A lifting screw turns in two ball bearings, 10 x 22 x 6 mm each, set one on the other in a plate. The seat is 12 mm deep, so the upper bearing ends flush with the plate's face. Something must keep the bearings from coming out upwards.

- The weight rests on the seat's shoulder. Upward thrust comes only from the drive: 1,200 N at its peak.
- The part may touch the outer ring only. That ring's end face runs from 18.4 to 22 mm diameter; the inner ring, up to 14 mm, turns.
- The plate has four M3 threads on a 32 mm circle around the screw.
- Above the face, 6 mm is free, screw heads included.
- Indoor, lightly greased; 20 a year.

The outer ring ends flush with the plate, so a flat ring does the job and needs no turned step. It is laser-cut from 3 mm 6061-T6. That leaves 3 mm of the free height for the screw heads.

A 19 mm bore covers the outer ring's face over 1.5 mm all round and stays 2.5 mm clear of the inner ring. The outside is 42 mm, which leaves 3.3 mm of metal beyond the 3.4 mm screw holes.

At 1,200 N the ring bends between the middle of the covered face and the screw circle, with a lever of about 5.8 mm. Across the 87 mm of metal that the four holes leave on that circle, the stress is 6 x 1,200 x 5.8 / (87 x 3²) = 53 N/mm². The alloy yields at about 275. The thrust is 300 N a screw, but the ring also pries against the plate at its rim, 5 mm outside the screw circle. Each screw so takes up to 300 x (5.8 + 5) / 5 = 650 N, which is still light for an M3.

The model, in build123d:

```python
"""Bearing retainer."""

import math
from build123d import *

UP = (0, 0, 1)
RIGHT = (1, 0, 0)
CUT = Mode.SUBTRACT


def polar(r, angle):
    return r * math.cos(math.radians(angle)), r * math.sin(math.radians(angle))


def bolt_circle(d, count, start=0):
    return [polar(d / 2, start + k * 360 / count) for k in range(count)]


CLEAR = {3: 3.4, 4: 4.5, 5: 5.5, 6: 6.6, 8: 9, 10: 11}
RETAINER_T, RETAINER_SCREWS = 3, bolt_circle(32, 4)


def at_z(z, points):
    return [(a, b, z) for a, b in points]


def facing(point, way):
    return Plane(origin=point, z_dir=way).location


def turned(points, axis=Axis.Z, mode=Mode.ADD):
    """Revolves a section of (diameter, place along the axis)."""
    across = Vector(UP if axis == Axis.X else RIGHT)
    with BuildSketch(Plane(origin=(0, 0, 0), x_dir=across, z_dir=across.cross(axis.direction))) as sketch:
        with BuildLine():
            Polyline(*[(d / 2, h) for d, h in points], close=True)
        make_face()
    revolve(sketch.sketch, axis=axis, mode=mode)


def sleeve(bore, d, start, end, axis=Axis.Z, mode=Mode.ADD):
    turned([(bore, start), (d, start), (d, end), (bore, end)], axis, mode)


def bosses(points, way, d, length, mode=Mode.ADD):
    with Locations(*[facing(p, way) for p in points]):
        Cylinder(d / 2, abs(length), align=(Align.CENTER, Align.CENTER, Align.MIN if length > 0 else Align.MAX), mode=mode)


def holes(points, way, d, depth):
    """Holes in a face that looks that way."""
    bosses(points, way, d, -depth, CUT)


with BuildPart() as retainer:
    sleeve(19, 42, 0, RETAINER_T)
    holes(at_z(RETAINER_T, RETAINER_SCREWS), UP, CLEAR[3], RETAINER_T)

result = retainer.part
```
